- Closes the rear of a Ø200 robot joint over its circuit board. It comes off for service.
- Datum: the top of a 5 mm spacer ring that lies on the housing, Ø200 outside and Ø176.1 inside. It has clearance holes for the screws, and a notch in its rim, 3 mm deep and 10 mm wide, where a screwdriver lifts the cap.
- Below the ring, the housing has a 176 mm bore, 14 mm deep, and four M4 threads on a 187 mm circle, usable for 8 mm.
- Cables inside rise to 16.5 mm above the datum within Ø170.
- Must keep out dust and splashed coolant (IP54) and take knocks from passing parts.
- May stand up to 25 mm above the datum.
- Volume: 400 a year.

Sealing on the flat would depend on the spacer ring. I seal in the housing's bore instead: a lip of Ø175.8 reaches 10.5 mm below the datum and carries a 1.5 mm O-ring. Its groove root of Ø173.45 squeezes the cord by 15 %.

The roof's underside is at 17 mm, just clear of the cables, and the inside is Ø171. The roof is 2.4 mm thick, under a face dished by 0.6 mm, and the cap stands 20 mm high.

The rim stays solid from Ø171 to Ø200 to hold the screws. Their heads sink into wells 8 mm deep, so an M4 × 25 passes 12 mm of cap and 5 mm of ring and enters 8 mm, two diameters.

Every face but the screw holes is round, so it is turned from 6061, then drilled and powder coated. The lip and its groove are masked: it has only 0.1 mm of room all round in the housing's bore, and a coat of 0.06 to 0.1 mm could jam it. At 400 a year a die wouldn't pay.

The part in build123d (millimetres):

```python
"""Cap L. A shallow cup; its lip reaches through the ring into the housing, and its face is dished inside the screw circle."""

import math
from dataclasses import dataclass
from build123d import *

PITCH = {2: 0.4, 3: 0.5, 4: 0.7, 5: 0.8, 6: 1, 8: 1.25, 10: 1.5, 12: 1.75, 20: 2.5}  # ISO 261 coarse
CLEAR = {2: 2.4, 3: 3.4, 4: 4.5, 5: 5.5, 6: 6.6, 8: 9, 10: 11, 12: 13.5}  # ISO 273 medium
CAP_HEAD = {2: (3.8, 1.5), 3: (5.5, 2.5), 4: (7, 3), 5: (8.5, 4), 6: (10, 5), 8: (13, 6), 10: (16, 8), 12: (18, 10)}  # ISO 4762 head, key
CAP_TOP, CAP_DISH, CAP_SCREW = 3, 0.6, 25
CASING_END = 11
REAR_BEARING_W = 7
SHAFT_COLLAR = 4
ENCODER_RING_H = 5
READER_H = 3.5
READER_GAP = 0.5
BELL_WEB = 4
THERMAL_PAD_T = 0.5
BOARD_T = 1.6
CAP_CORD = 1.5
CAP_SPIGOT = 5.5
NUT_T = 6
CLAMP_RING_T = 5


@dataclass(frozen=True)
class JointSize:
    """One size of joint. Its axis is z, from the seam at the output toward the cap; the branch points along x."""
    tag: str
    d: float
    front: float  # seam to the branch's axis
    rear: float  # branch's axis to the end of the casting
    branch: float  # joint's axis to the branch's face
    ring_t: float
    cap_h: float
    cap_m: int
    wall: float
    rim_bore: float
    branch_wall: float
    pilot: float
    cable_hole: float
    cable_depth: float  # the hole breaks through the branch's wall, and stops short of the motor casing's pilot
    dowel: float
    flange_t: float  # seam to the flexspline's seat on the output flange
    gear: int
    ratio: int
    gear_d: float
    gear_h: float
    gear_pcd: float
    gear_n: int
    gear_m: int
    gear_screw: int
    hat_t: float  # of the flexspline's brim, or a cup's boss
    race_d: float
    race_w: float
    teeth_d: float
    spline_d: float
    spline_pcd: float
    spline_m: int
    spline_screw: int
    wave_h: float
    wave_bore: float
    wave_pcd: float
    wave_m: int
    wave_screw: int
    front_bearing: tuple  # ISO 15 series 618: bore, outside, width
    rear_bearing: tuple
    shaft_seal: tuple
    tube_seal_w: float
    stator_d: float  # frameless motor
    stack: float
    winding: float
    stator_bore: float
    rotor_bore: float
    casing_d: float
    casing_flange: tuple
    shaft_bore: float
    shaft_flats: float
    brake_h: float
    brake_pcd: float
    brake_m: int
    brake_screw: int
    electronics: str  # joints of one letter share encoders, guards and board
    encoder_d: float
    encoder_bore: float
    land_d: float  # the end bell's face under the board
    board_pcd: float
    board_d: float
    board_bore: float
    socket_r: float
    tube_d: float
    tube_bore: float
    tube_press: float
    tube_bearing: tuple  # ISO 15 series 617
    lead_d: float  # FEP cores, in the branch
    tube_lead_d: float
    phase_d: float
    motor_nm: float
    motor_amps: float
    base_rpm: float  # the drive weakens the field above it
    gear_peak_nm: float
    brake_nm: float
    rated_nm: float  # the lesser of motor x ratio x 0.7 and the reducer's highest mean torque
    peak_nm: float
    speed: float
    spline_n: int = 12
    cup: bool = False  # a cup-type gear set and a bearing in front of it, in place of a hat-type unit

    length = property(lambda j: j.front + j.rear)
    cap_pcd = property(lambda j: (j.d + j.rim_bore) / 2 - 1)
    race_z = property(lambda j: j.flange_t - NUT_T - j.race_w if j.cup else j.flange_t + j.hat_t)
    clamp_z = property(lambda j: j.flange_t + j.hat_t + (CLAMP_RING_T if j.cup else j.race_w))  # under the heads of the output screws
    flange_top = property(lambda j: j.clamp_z - 0.5 if j.cup else j.flange_t + 1.5)
    bulkhead_z = property(lambda j: j.flange_t + j.gear_h)
    wave_z = property(lambda j: j.bulkhead_z - SHAFT_COLLAR - j.wave_h)
    seal_z = property(lambda j: j.bulkhead_z + j.front_bearing[2] + 0.5)
    casing_z = property(lambda j: j.seal_z + j.shaft_seal[2] + 0.5)
    stack_z = property(lambda j: j.casing_z + 2 + j.winding)
    rear_bearing_z = property(lambda j: j.stack_z + j.stack + j.winding + 3)
    lead_z = property(lambda j: (j.stack_z + j.stack + j.rear_bearing_z) / 2)
    brake_z = property(lambda j: j.rear_bearing_z + CASING_END)
    bell_z = property(lambda j: j.brake_z + j.brake_h)
    motor_ring_z = property(lambda j: j.bell_z + 1)
    web_z = property(lambda j: j.motor_ring_z + ENCODER_RING_H + READER_GAP + READER_H)
    output_ring_z = property(lambda j: j.web_z + BELL_WEB + READER_H + READER_GAP)
    tube_end = property(lambda j: j.output_ring_z + ENCODER_RING_H)
    tube_seat = property(lambda j: j.tube_bearing[0])
    ring_seat = property(lambda j: j.tube_seat - 1)
    tube_seal_z = property(lambda j: j.wave_z + j.wave_h - 3 - j.tube_seal_w)
    land_z = property(lambda j: j.tube_end + 1.5)
    board_z = property(lambda j: j.land_z + THERMAL_PAD_T)
    headroom = property(lambda j: j.length + j.ring_t + j.cap_h - CAP_TOP - j.board_z - BOARD_T)
    reader_r = property(lambda j: j.encoder_d / 2 + 5)
    dowel_r = property(lambda j: j.pilot / 2 + j.dowel + 3)
    lead_r = property(lambda j: (j.rim_bore - j.lead_d) / 2 - 3.2)
    lead_hole = property(lambda j: math.ceil(2.15 * j.phase_d + 1.8))
    branch_face = property(lambda j: Location(Plane((j.branch, 0, j.front), x_dir=(0, 0, 1), z_dir=(1, 0, 0))))


LARGE = JointSize(
    tag="L", d=200, front=122, rear=104, branch=112, ring_t=5, cap_h=20, cap_m=4, wall=7, rim_bore=176, branch_wall=20, pilot=100, cable_hole=40, cable_depth=24, dowel=6, flange_t=7,
    gear=45, ratio=160, gear_d=190, gear_h=58, gear_pcd=180, gear_n=18, gear_m=6, gear_screw=55, hat_t=6, race_d=164, race_w=30, teeth_d=114,
    spline_d=155, spline_pcd=140, spline_m=8, spline_screw=40, wave_h=18, wave_bore=52, wave_pcd=64, wave_m=5, wave_screw=25,
    front_bearing=(75, 95, 10), rear_bearing=(50, 65, REAR_BEARING_W), shaft_seal=(75, 90, 8), tube_seal_w=7,
    stator_d=115, stack=55, winding=6.5, stator_bore=87, rotor_bore=72, casing_d=125, casing_flange=(158, 8), shaft_bore=31, shaft_flats=44,
    brake_h=24, brake_pcd=108, brake_m=4, brake_screw=35, electronics="L", encoder_d=60, encoder_bore=35, land_d=88, board_pcd=76, board_d=120, board_bore=30, socket_r=50.5,
    tube_d=28, tube_bore=22, tube_press=0.05, tube_bearing=(25, 32, BELL_WEB), lead_d=5.6, tube_lead_d=5.6, phase_d=3.2,
    motor_nm=9, motor_amps=35, base_rpm=1800, gear_peak_nm=1147, brake_nm=7.5, rated_nm=819, peak_nm=1147, speed=120)


@dataclass
class Holes:
    """Like holes. The z axis of each place points out of the metal."""
    kind: str  # drill, tap or ream
    d: float
    depth: float
    places: list
    through: bool = False
    counterbore: tuple = None
    countersink: float = 0
    fine: float = 0

    pitch = property(lambda h: h.fine or PITCH[h.d])
    drill_d = property(lambda h: round(h.d - h.pitch + 0.01, 1) if h.kind == "tap" else round(h.d - 0.2, 1) if h.kind == "ream" else h.d)
    drill_depth = property(lambda h: h.depth + (0 if h.through or h.kind == "drill" else 1.6 * h.pitch if h.kind == "tap" else 0.6))


def drill(*patterns):
    for h in patterns:
        rows = [-h.drill_depth, h.drill_d] * (h.drill_depth > h.depth) + [-h.depth, h.d]
        if h.counterbore:
            rows += [-h.counterbore[1], h.counterbore[0]]
        wall = steps(*rows, (h.d - h.countersink) / 2) + [(h.countersink + 0.4, 0.2)] if h.countersink else steps(*rows, 0.2)
        hole = Solid.revolve(half_section([(0, rows[0]), *wall, (0, 0.2)]).face(), 360, Axis.Z)
        with Locations(*h.places):
            add(hole, mode=Mode.SUBTRACT)


def bolt_circle(pcd, count, z=0, start=None, on=Location()):
    start = 180 / count if start is None else start
    return [on * Rot(0, 0, start + 360 * k / count) * Pos(pcd / 2, 0, z) for k in range(count)]


def half_section(points, lead_in=0):
    """Half a turned piece, from (diameter, z) corners taken anticlockwise; its outside corners get the lead-in chamfer."""
    points = [Vector(d / 2, z) for d, z in points]
    outline = []
    for before, corner, after in zip(points[-1:] + points, points, points[1:] + points[:1]):
        a, b = corner - before, after - corner
        size = min(lead_in, 0.4 * a.length, 0.4 * b.length)
        if size > 0.15 and corner.X > 0 and a.normalized().cross(b.normalized()).Z > 0.99:
            outline += [corner - a.normalized() * size, corner + b.normalized() * size]
        else:
            outline.append(corner)
    with BuildSketch(Plane.XZ) as section:
        Polygon(*outline, align=None)
    return section.sketch


def steps(*rows):
    """Corners of a stepped outline: z, diameter, z, diameter, ..., z."""
    return [(rows[k], rows[k + side]) for k in range(1, len(rows), 2) for side in (-1, 1)]


def ring(bore, d, z0, z1, lead_in=0):
    return half_section(steps(z0, d, z1) + steps(z1, bore, z0), lead_in)


def cap_well(j):
    """Depth of the screws' counterbores."""
    return j.cap_h + j.ring_t + 2 * j.cap_m - CAP_SCREW


def cap_holes(j):
    return [Holes("drill", CLEAR[j.cap_m], j.cap_h, bolt_circle(j.cap_pcd, 4, j.cap_h), True, (CAP_HEAD[j.cap_m][0] + 0.5, cap_well(j)))]


def cap_groove(j):
    """Root diameter, lower and upper flank: the greased cord is squeezed by 15 % in the housing's rim, inside the screws"""
    return j.rim_bore - 1.7 * CAP_CORD, -j.ring_t - 3.5, -j.ring_t - 1.5


j = LARGE

root, low, high = cap_groove(j)
end, dish, roof = -j.ring_t - CAP_SPIGOT, j.cap_h - CAP_DISH, j.cap_h - CAP_TOP
outline = steps(end, j.rim_bore - 0.2, 0, j.d, j.cap_h) + [(j.rim_bore - 2, j.cap_h), (j.rim_bore - 8, dish), (0, dish), (0, roof)] + steps(roof, j.rim_bore - 5, end)
with BuildPart() as cap:
    revolve(half_section(outline, 0.8), Axis.Z)
    revolve(ring(root, j.d, low, high), Axis.Z, mode=Mode.SUBTRACT)
    drill(*cap_holes(j))

result = cap.part
```
